Hands and bags slide over the floor of this basket, and the sheared edges of its expanded steel mesh are sharp. We need a cover for the mesh's front and rear edges, four to a basket, 48,000 a year.

Datum: the split at the basket's middle, and its fore-and-aft centreline. The edge to cover runs 260 mm from the centreline, from 12 to 586 mm out. There the panel's corner is cut off at 45 degrees. The frame tube below reaches from 252 to 272 mm. Two cross strips cover the other edges. Both end 244 mm from the centreline, and the outer one's inner edge is 602 mm out. The covers should meet them without overlapping.

It carries no load beyond cargo being dragged over it. Rain and salt reach it.

A flat bar is enough: 18 x 1 mm in mild steel S235. It lies from 244 to 262 mm off the centreline, so it passes the sharp edge by 2 mm and butts on the inner cross strip. Ten millimetres of its width lie over the frame tube, where stitch welds can join strip, mesh and tube together. At 1 mm thick it makes only a low step for cargo to slide over.

It starts 10 mm from the split, 2 mm before the mesh does. The outer end is cut at 45 degrees along the panel's cut corner, so no point sticks out over the frame's bend. Its inner edge is the longer one and ends 602 mm out, at the outer cross strip's corner. Measured along its middle it is 583 mm long.

A saw makes both cuts, and the strip is coated with the basket.

The part in CadQuery (millimetres):

```python
"""Side strip: x runs outward from its inner end, 10 mm from the split; y runs toward the basket's centreline
from the strip's middle, 253 mm off it; z is measured from mid-thickness."""

import cadquery as cq

HALF = 630
STRIP_W, STRIP_INSET = 18, 10
STRIP_T = 1
STRIP_AT = STRIP_INSET + STRIP_W / 2
STRIP_SHORT = STRIP_AT + STRIP_W  # from the middle of a mitre to the frame's outside
SIDE_STRIP_L = HALF - STRIP_SHORT - STRIP_INSET

w = STRIP_W / 2
result = (
    cq.Workplane("XY")
    .polyline([(0, -w), (SIDE_STRIP_L - w, -w), (SIDE_STRIP_L + w, w), (0, w)])
    .close()
    .extrude(STRIP_T / 2, both=True)
)
```
